Beside the beam of a press-tending robot runs a steel cable tray, 68 mm wide, whose floor is level with the beam's underside. Two brackets carry it. Seen from the beam's centreline, the tray's middle is 109 mm to one side, and the beam's underside is 66 mm wide with M5 threads 25 mm to each side of the centreline. Besides the tray and its cables, a bracket must bear a hand pressing on the tray, taken as 100 N at its middle. The beam swings and stops sharply in oil mist. With two brackets a robot, 400 are needed each year.

Since tray floor and beam underside are level, a flat strap under both will do, and no bend is needed. It is laser-cut from S235, tumbled to break its edges, welded under the tray and screwed to the beam.

The strap is 40 mm wide and 5 mm thick. It bends most at the screw nearer the tray, 84 mm from the load: 100 × 84 = 8.4 N m. The 5.5 mm hole leaves 34.5 mm of width there, so the stress is 58 MPa. At 3 mm thickness it would be 162 MPa, and the strap would bend nearly five times as far.

It is 142 mm long. One end stops at the tray's middle, which gives 34 mm of overlap for the welds, and the other is flush with the beam's far edge. Both screws therefore hold it, and it cannot turn. The corners are rounded to 4 mm.

The model, in build123d:

```python
"""Tray strap."""

from build123d import *

UP = (0, 0, 1)
FORE = (1, 0, 0)
FAR = (0, 1, 0)
UNDER = (Align.CENTER, Align.CENTER, Align.MAX)
CUT = Mode.SUBTRACT
CLEAR = {3: 3.4, 4: 4.5, 5: 5.5, 6: 6.6, 8: 9, 10: 11, 12: 13.5}  # ISO 273 medium


def grid(xs, ys):
    return [(x, y) for x in xs for y in ys]


def pair(value, middle=0):
    return middle - value, middle + value


SHOULDER = 3
BEAM_WALL_Y = pair(25)
BEAM_W = 60
TRAY_Y = -109
STRAP_W = 40
STRAP_T = 5


def at(x, y, z, way=UP, across=None):
    """A place whose z points along way."""
    return Location(Plane((x, y, z), x_dir=across or (FAR if way[0] else FORE), z_dir=way))


def face(points, level=0, way=UP):
    """Places on the face at that level which looks along way; points give the other two coordinates in order."""
    axis = [abs(v) for v in way].index(1)
    return [at(*p[:axis], level, *p[axis:], way) for p in points]


def drilled(places, d, depth):
    with Locations(*places):
        Cylinder(d / 2, depth, align=UNDER, mode=CUT)


def plate(points, t, r=0, plane=Plane.XY):
    with BuildSketch(plane) as outline:
        Polygon(*points, align=None)
        if r:
            fillet(outline.vertices(), r)
    extrude(outline.sketch, amount=t, dir=plane.z_dir)


def rectangle(xs, ys):
    return [(xs[0], ys[0]), (xs[1], ys[0]), (xs[1], ys[1]), (xs[0], ys[1])]


with BuildPart() as part:
    plate(rectangle(pair(STRAP_W / 2), (TRAY_Y, BEAM_W / 2 + SHOULDER)), -STRAP_T, 4)
    drilled(face(grid([0], BEAM_WALL_Y)), CLEAR[5], STRAP_T)

result = part.part
```
